This part mounts a 100 W motor in a robot's elbow and lets its belt be tightened. Coordinates are from the motor's axis, seen from the shaft end, u right and v up, in mm.

The motor face is 40 square with a 30 pilot, 2.5 high, and two 4.5 holes at (16.3, 16.3) and (−16.3, −16.3). Its screws can only come from the motor's side. Two fixed pillars with M4 threads stand at (14.1, 32.9) and (−32.9, −14.1).

The belt runs to a driven axis at (−32.9, 32.9). Cables leave along that axis and need a clear radius of 18. The motor must shift 1.5 either way along the line to it. On the opposite side, a sloping wall crosses that line 29 from the motor's axis. The motor peaks at 0.96 N m on a pulley of 15.9 radius. 400 needed yearly.

Peak belt pull is only 0.96 / 0.0159 = 60 N, so the threads decide the thickness, not the load. The motor's screws come from its own side and must end in the plate. In 4 mm of S235 an M4 thread gets 5.7 turns. The blank is laser-cut, tapped in a jig and zinc-plated.

A 30.2 mm hole takes the motor's pilot. The two pillar screws pass through slots 4.5 mm wide with 3 mm of travel. Both point along the line to the driven axis, so the motor slides straight toward or away from it.

The outline covers nearly all of the motor's face and reaches out to the two pillars. Between them it is cut off diagonally, 21 mm from the driven axis, which leaves the cables their room. The opposite corner is rounded to 10 mm. It then reaches 25.6 mm from the motor's axis and still clears the sloping wall by 1.9 mm when the motor is pushed fully that way. A square corner would hit it.

The part in build123d (millimetres):

```python
"""J4 motor plate."""

import math
from build123d import *

PITCH = {3: 0.5, 4: 0.7, 5: 0.8, 6: 1, 8: 1.25, 10: 1.5, 12: 1.75, 36: 1.5}
CLEARANCE = {3: 3.4, 4: 4.5, 5: 5.5, 6: 6.6, 8: 9, 10: 11, 12: 14}
POINT = 140  # carbide drills
MOTOR_100 = dict(face=40, corner=3, length=109, pilot=30, pcd=46, screw=4, hole=4.5, shaft=8, out=25, key=3, flange=5, plug=7, n=2, end=3, end_l=8, grip=2)
BELT_PITCH = 5
SMALL_TEETH = 20
LARGE_TEETH = 32
J4_BELT_TEETH = 45


def belt_centres(teeth):
    r1, r2 = (n * BELT_PITCH / (2 * math.pi) for n in (SMALL_TEETH, LARGE_TEETH))
    b = teeth * BELT_PITCH - math.pi * (r1 + r2)
    return (b + math.sqrt(b * b - 8 * (r2 - r1) ** 2)) / 4


J4_CENTRES = belt_centres(J4_BELT_TEETH)
PLATE_T = 4
J4_MOTOR_Y = J4_CENTRES / math.sqrt(2)  # as far below the axis as beside it
J4_PILLARS = [(47, 0), (0, -47)]
UP = (0, 0, 1)


def ring(at, pcd, n, start=0):
    return [at * Rot(0, 0, start + 360 * k / n) * Pos(pcd / 2, 0, 0) for k in range(n)]


HERE = Location()
FEATURES = []


def spun(profile, at=HERE):
    """A body of revolution about z from (r, z) corners; a third number rounds that corner."""
    with BuildPart() as part:
        with BuildSketch(Plane.XZ) as half:
            Polygon(*[p[:2] for p in profile], align=None)
            for p in profile:
                if len(p) > 2:
                    fillet(half.vertices().sort_by_distance((p[0], p[1], 0))[0], p[2])
        revolve(axis=Axis.Z)
    return at * part.part


def cut(kind, places, tool, **sizes):
    places = places if isinstance(places, list) else [places]
    add([p * tool for p in places], mode=Mode.SUBTRACT)
    FEATURES.append(dict(kind=kind, places=places, **sizes))


def point(d):
    return d / 2 / math.tan(math.radians(POINT / 2))


def tapped(places, m, depth, pitch=None, deep=None):
    pitch = pitch or PITCH[m]
    core, deep = round((m - pitch) * 10 + 0.01) / 10, deep or depth + 2 * pitch
    cut("tap", places, spun([(0, 0), (m / 2, 0), (m / 2, -depth), (core / 2, -depth), (core / 2, -deep), (0, -deep - point(core))]), d=m, depth=depth, pilot=core, drill=deep, pitch=pitch)


def outline(corners, r=0):
    with BuildSketch() as shape:
        Polygon(*[p[:2] for p in corners], align=None)
        for p in corners:
            if r or len(p) > 2:
                fillet(shape.vertices().sort_by_distance((p[0], p[1], 0))[0], p[2] if len(p) > 2 else r)
    return shape.sketch


def motor_holes(at, m):
    return ring(at, m["pcd"], m["n"], 45)


SLOT_L = 3  # travel for tightening a belt
J4_SLOTS = [(y - J4_MOTOR_Y, z + J4_MOTOR_Y) for y, z in J4_PILLARS]


def motor_plate_flat(shape, slots, angle):
    with BuildSketch() as flat:
        add(shape)
        Circle(MOTOR_100["pilot"] / 2 + 0.1, mode=Mode.SUBTRACT)
        with Locations(*slots):
            SlotCenterToCenter(SLOT_L, CLEARANCE[4], rotation=angle, mode=Mode.SUBTRACT)
    return flat.sketch


def j4_plate_flat():
    return motor_plate_flat(outline([(21, -21, 10), (21, 41, 4), (5, 41, 4), (-41, -5, 4), (-41, -21, 4)]), J4_SLOTS, 135)


flat = j4_plate_flat()
turn = 0

with BuildPart() as plate:
    extrude(flat, amount=PLATE_T, dir=UP)
    tapped(motor_holes(Pos(0, 0, PLATE_T) * Rot(0, 0, turn), MOTOR_100), MOTOR_100["screw"], PLATE_T + 2)

result = plate.part
```
